- One of two side plates that hold the tilting head of a bench welding positioner.
- Datum: bench level at the machine's middle; y rearward, z up.
- Stands on a steel foot 60 mm wide, top at z 66; the plate's outer face is 10 mm outboard of the foot's centreline. A 166 x 52 mm stiffener lies inside at the root.
- Pivot boss: 66.7 mm spigot at (-3, 335).
- Tie rods, M8 screws: (-68, 92), (80, 92), (-22, 251).
- M4 screws for a control box: y -56 and 64, z 152 and 217. For a socket block: (-70, 294), (-70, 356). For a cable clip: (78, 279).
- A table sweeps over the top, its back 127 mm from the pivot; nuts stand 15 mm behind it.
- A 12 mm cable comes round the rear edge above z 230.
- Load: 1.6 kN down, 37 mm inside the plate.
- Too long to tumble. 1,000 a year.

The load sits inboard, so it bends the plate sideways: 1.6 kN × 37 mm over a flat section 184 x 4 mm gives about 120 MPa. S355 carries that even without help, and 25 mm flanges stiffen the lower part.

The piece is laser-cut and folded with one inner radius of 4 mm. The flat between the bends is 168 mm, enough for the 166 mm stiffener. Slots 4 mm wide relieve the ends of the bends. The front flange runs up to z 316. The rear one stops at 230, and the cable rounds the plain edge above it.

The top corners have a 65 mm radius. Their farthest point is 108 mm from the pivot, which leaves 19 mm to the table's back and clears the nuts.

The boss hole is 67 mm and the rod holes 9 mm. The small screws thread straight into the 4 mm plate. The long open edges are broken by 0.2 mm by hand.

The part in FreeCAD (millimetres):

```python
"""Left upright."""

import math

import FreeCAD as App
import Part
from FreeCAD import Vector

FOOT = 60
PAD_T = 6
DECK = PAD_T + FOOT
SIDE_T = 4
SIDE_W = 184
SIDE_Y = 6
SIDE_TOP = 423
SIDE_R = 65
FLANGE, FLANGE_TOP, CABLE_GAP_Z = 25, 316, 230
ROD_Z = 92
ROD_SPAN = 148
RODS = [(SIDE_Y - ROD_SPAN / 2, ROD_Z), (SIDE_Y + ROD_SPAN / 2, ROD_Z), (-22, 251)]
EDGE_BREAK = 0.2  # the plate is too long to tumble: its long open edges are dressed by hand
PIVOT_Y = -3
PIVOT_Z = 335
BOSS_SPIGOT = 67
BRACKET_Y = -45
BRACKET_Z = 325
INSULATOR_HOLES = [(-25, -31), (-25, 31)]
CLIP_AT = (78, 279)
BOX_Y = 4
BOX_Z = 172
MOUNT_HOLES = [(y, z) for y in (-60, 60) for z in (-20, 45)]
X = Vector(1, 0, 0)
Y = Vector(0, 1, 0)


def hole(radius, y, z):
    """A cutter through the plate at this place."""
    return Part.makeCylinder(radius, SIDE_T + 2, Vector(-1, y, z), X)


def flange(root, out, up, width, reach, t):
    """A square bend of inner radius t that starts at root on the outer skin, and its leg."""
    along = out.cross(up) * width
    start = root - along * 0.5
    c = math.sqrt(0.5)

    def at(a, b):
        return start + out * a + up * b

    profile = Part.Wire([
        Part.Arc(at(0, 0), at(2 * t * c, 2 * t * (1 - c)), at(2 * t, 2 * t)).toShape(),
        Part.LineSegment(at(2 * t, 2 * t), at(2 * t, reach)).toShape(),
        Part.LineSegment(at(2 * t, reach), at(t, reach)).toShape(),
        Part.LineSegment(at(t, reach), at(t, 2 * t)).toShape(),
        Part.Arc(at(t, 2 * t), at(t * c, t * (2 - c)), at(0, t)).toShape(),
        Part.LineSegment(at(0, t), at(0, 0)).toShape(),
    ])
    return Part.Face(profile).extrude(along)


def upright(rear_top):
    """The flanged plate; its outer face lies on x = 0."""
    bend = 2 * SIDE_T
    edges = [(-1, FLANGE_TOP), (1, rear_top)]
    c = math.sqrt(0.5)
    sides = []
    bottom = []
    crown = []
    flanges = []
    for way, top in edges:
        side = SIDE_Y + way * SIDE_W / 2
        inner = side - way * bend
        relief = inner - way
        shoulder = SIDE_TOP - SIDE_R
        points = [
            Vector(0, inner, DECK),
            Vector(0, inner, top),
            Vector(0, relief, top),
            Vector(0, relief, top + SIDE_T),
            Vector(0, side, top + SIDE_T),
            Vector(0, side, shoulder),
            Vector(0, side - way * SIDE_R, SIDE_TOP),
        ]
        relief_mid = Vector(0, relief - way * SIDE_T / 2, top + SIDE_T / 2)
        corner_mid = Vector(0, side - way * SIDE_R * (1 - c), shoulder + SIDE_R * c)
        sides.append([
            Part.LineSegment(points[0], points[1]).toShape(),
            Part.LineSegment(points[1], points[2]).toShape(),
            Part.Arc(points[2], relief_mid, points[3]).toShape(),  # bend relief
            Part.LineSegment(points[3], points[4]).toShape(),
            Part.LineSegment(points[4], points[5]).toShape(),
            Part.Arc(points[5], corner_mid, points[6]).toShape(),
        ])
        bottom.append(points[0])
        crown.append(points[6])
        root = Vector(0, inner, (DECK + top) / 2)
        flanges.append(flange(root, Y * way, X, top - DECK, FLANGE, SIDE_T))

    front, rear = sides
    outline = front + [Part.LineSegment(*crown).toShape()] + rear[::-1] + [Part.LineSegment(*bottom).toShape()]
    plate = Part.Face(Part.Wire(outline)).extrude(X * SIDE_T)
    holes = [hole(BOSS_SPIGOT / 2, PIVOT_Y, PIVOT_Z)]
    holes += [hole(4.5, y, z) for y, z in RODS]
    return plate.cut(holes).fuse(flanges).removeSplitter()


def left_plate():
    holes = [hole(2, BOX_Y + y, BOX_Z + z) for y, z in MOUNT_HOLES]
    holes += [hole(2, BRACKET_Y + y, BRACKET_Z + z) for y, z in INSULATOR_HOLES]
    holes.append(hole(2, *CLIP_AT))
    return upright(CABLE_GAP_Z).cut(holes)


plate = left_plate()

free = [e for e in plate.Edges if max(v.Z for v in e.Vertexes) > PIVOT_Z or abs(e.CenterOfMass.x) > FLANGE - 1]
result = plate.makeChamfer(EDGE_BREAK, [e for e in free if e.Length > FLANGE and not e.isClosed()])
Part.show(result)
```
